This part gathers cooled oil from 36 upright panels and returns it to a transformer's lower valve. It also helps to hold the radiator up. Distances are from the valve's face.

- Flange: recess 91 mm in diameter, its floor at 10 mm.
- Panels: first at 80 mm, then every 45 mm, last at 1,655 mm. Each mouth is 20 mm wide inside, sits on top and reaches down to 15 mm above the axis. Its saddle fits a diameter of 88.9 mm.
- Drain socket: underneath at 1,632.5 mm, with a spigot 24.8 mm in diameter and 4.5 mm long that must not stand into the oil.
- The far end is closed by a disc of 78.5 mm, welded in the bore.
- Bending: 2.0 kNm at the first panel, falling to 0.9 kNm at the eighth. Axial push: 5.1 kN.
- Panels must drain almost fully.
- Oil to 105 °C, 2 bar test, outdoors.
- 1,000 a year.

The mouths and the end disc point to stock pipe of 88.9 × 5, sawn to 1,670 mm, which ends 25 mm past the last panel. Its section modulus is 26,200 mm³, so 2.0 kNm gives 76 MPa in whole pipe. Openings multiply that, hence S355.

A slot across the crown drains best. It is 10 wide and 18 deep, so it reaches down to 26.5 mm above the axis, close to the panel's lowest oil. But it leaves a modulus of only about 11,100 mm³: 180 MPa at the first panel before any peak at its corners.

The first seven panels therefore get two holes of 14 each, 35° to either side, with 40 mm of whole crown between them. They drain slightly less well. The other 29 panels have slots with R3 corners, milled in a gang at the panel pitch. Peaks near 320 MPa are expected at the first slot and need testing. A drilled hole of 25 takes the drain's spigot, which ends within the wall.

The part in CadQuery (millimetres):

```python
"""Bottom header, drawn upside down: the panels' side faces -z, the drain's +z.

The pipe runs along y. The first panel is at y = 0 and the valve's face at y = -80.
"""

from itertools import pairwise
import cadquery as cq

PITCH = 45
SHORT_PANELS, TALL_PANELS = 2, 34
PIPE_D, PIPE_WALL = 88.9, 5  # heavy wall, since the pipe helps to hold up the filled radiator
OVERHANG = 25
PORT_W, PORT_DEPTH, PORT_R = 10, 18, 3
ROOT_PORTS, ROOT_HOLE, ROOT_ANGLE = 7, 14, 35
FLANGE_T = 18
FLANGE_Y = -80
RECESS = 8
SOCKET_HOLE = 25
PANELS = SHORT_PANELS + TALL_PANELS
PIPE_R = PIPE_D / 2
BORE_R = PIPE_R - PIPE_WALL
PANEL_Y = [i * PITCH for i in range(PANELS)]
ROOT_Y, SLOTTED_Y = PANEL_Y[:ROOT_PORTS], PANEL_Y[ROOT_PORTS:]
PIPE_START = FLANGE_Y + FLANGE_T - RECESS
PIPE_END = PANEL_Y[-1] + OVERHANG
PLUG_Y = PANEL_Y[-1] - PITCH / 2
TOP_HOLES = [(SOCKET_HOLE, PLUG_Y, 0)]  # diameter, place along the pipe, angle round it
BOTTOM_HOLES = TOP_HOLES + [(ROOT_HOLE, y, 180 + way * ROOT_ANGLE) for y in ROOT_Y for way in (-1, 1)]


def radial(y, angle):
    """Plane on the pipe's axis that faces outward, at an angle from +z."""
    return cq.Plane(cq.Location((0, y, 0), (0, angle, 0)))


start = PIPE_START
end = PIPE_END
slots = SLOTTED_Y
holes = BOTTOM_HOLES

pipe = cq.Workplane("XZ")
for near, far in pairwise([start, *slots, end]):
    length = (
        cq.Workplane("XZ", origin=(0, far, 0))
        .circle(PIPE_R)
        .circle(BORE_R)
        .extrude(far - near)
    )
    pipe = pipe.union(length, clean=False)

for way in (-1, 1):
    ports = (
        cq.Workplane("YZ")
        .pushPoints([(y, -PIPE_R) for y in slots])
        .rect(PORT_W, 2 * PORT_DEPTH)
        .extrude(way * PIPE_R)
        .edges("|X")
        .fillet(PORT_R)
    )
    pipe = pipe.cut(ports, clean=False)

for diameter, y, angle in holes:
    drill = cq.Workplane(radial(y, angle)).circle(diameter / 2).extrude(PIPE_D)
    pipe = pipe.cut(drill, clean=False)

result = pipe
```
